At the end away from the motor, a ball screw stage needs a support that holds the screw's last bearing and closes the base. Dimensions are from the screw's axis and the base's end face.

- Bearing: 608, 22 mm outside, 7 mm wide, its inner face level with the base's end. It enters from the base side and must slide. A shim ring, 19 × 22 × 0.5 mm, lies behind it. The inner ring and journal turn freely; the journal reaches 8 mm past the base's end.
- Base: face 40 × 20 mm, centred 40 below the axis; M4 threads 13 mm deep at ±10, 40 below; 3 mm reamed holes 7 mm deep at ±17, 33 below.
- Payloads sweep past 16 above the axis; the bench is 50 below.
- Worst load: 1,340 N at the axis, away from the base, when the motor stalls. The carriage also stops against this part.

Yearly need: 2,000, for dry rooms.

A stall tries to peel this part off the base: 1,340 N acts 40 mm above the two screws. Levering about the lower edge, that puts some 3.5 kN on each screw. Class 12.9 M4 screws tightened to 4.4 kN keep hold.

The plate is 9 mm thick in 6061-T6. Its weakest section runs through the screw counterbores, where 1,340 × 40 / 370 mm³ gives 145 MPa, against 240 MPa yield.

The bearing seat is 22.01 mm, 7.5 mm deep for ring and shim, and opens toward the base. The 1.5 mm left behind it forms the shoulder, loaded at 13 MPa in shear. Its 19 mm bore supports the shim and stays clear of the inner ring.

The plate is milled from bar, with seat, dowel holes and base face cut in one set-up, so the bearing sits square and at the right height. Its top is 15 mm above the axis, clear of payloads, and its foot 0.3 mm above the bench. Black anodised.

CAD program (CadQuery, mm):

```python
"""End plate."""

import cadquery as cq

AXIS_Z = 50
PLATE_T = 9
EDGE = 0.3  # edge break
LEAD_IN = 0.5
M4 = 4
CLEARANCE = {M4: 4.5}
COUNTERBORE = {M4: 8}
M4_SINK = 4.5  # counterbore depth
DOWEL_D = 3
DOWEL_IN = 4.5
DOWEL_TIGHT = DOWEL_D - 0.02
DOWEL_DRILL = DOWEL_D - 0.2
REAMER_ROOM = 1
BASE_H = 20
SLOT_SIDE = 10
PORT_SIDE = 17
PORT_Z = 7
CORE_HOLES = [(s * SLOT_SIDE, BASE_H / 2 - AXIS_Z) for s in (-1, 1)]  # about the screw's axis
PLATE_DOWELS = [(s * PORT_SIDE, BASE_H / 2 + PORT_Z - AXIS_Z) for s in (-1, 1)]  # over the base's reamed holes
BEARING_D = 22
BEARING_W = 7
END_PLATE_W, END_PLATE_R = 42, 2.5
PLATE_FOOT_R = 1
PLATE_LIFT = 0.3  # the foot's height above the bench
SUPPORT_H = 65  # the plate's top, from the bench
BEARING_SEAT_D, SHOULDER_D = BEARING_D + 0.01, 19  # H7 for a 608: the outer ring slides up to the shim on the shoulder
SHIM_T = 0.5

inside = cq.Workplane("XY")
outside = cq.Workplane("XY", origin=(0, 0, PLATE_T))

# An upright plate between two heights of the stage, about the screw's axis
plate = (
    cq.Workplane("XY", origin=(0, PLATE_LIFT - AXIS_Z, 0))
    .box(END_PLATE_W, SUPPORT_H - PLATE_LIFT, PLATE_T, centered=(True, False, False))
    .edges("|Z and >Y")
    .fillet(END_PLATE_R)
    .edges("|Z and <Y")
    .fillet(PLATE_FOOT_R)
)

# Shoulder, counterbores and reamed dowel holes, whose mouths share the plate's edge break
plate = (
    plate.copyWorkplane(outside)
    .circle(SHOULDER_D / 2)
    .cutBlind(-(PLATE_T - BEARING_W - SHIM_T))
    .copyWorkplane(outside)
    .pushPoints(CORE_HOLES)
    .circle(COUNTERBORE[M4] / 2)
    .cutBlind(-M4_SINK)
    .copyWorkplane(inside)
    .pushPoints(PLATE_DOWELS)
    .circle(DOWEL_TIGHT / 2)
    .cutBlind(DOWEL_IN)
    .faces("<Z or >Z")
    .edges()
    .chamfer(EDGE)
)

# Bearing seat with its lead-in
plate = (
    plate.copyWorkplane(inside)
    .circle(BEARING_SEAT_D / 2)
    .cutBlind(BEARING_W + SHIM_T)
    .faces("<Z")
    .edges(cq.selectors.RadiusNthSelector(-1))
    .chamfer(LEAD_IN)
)

# Screw clearance, and the drilled room past the dowels
plate = (
    plate.copyWorkplane(outside)
    .pushPoints(CORE_HOLES)
    .hole(CLEARANCE[M4])
    .copyWorkplane(inside)
    .pushPoints(PLATE_DOWELS)
    .circle(DOWEL_DRILL / 2)
    .cutBlind(DOWEL_IN + REAMER_ROOM)
)

result = plate
```
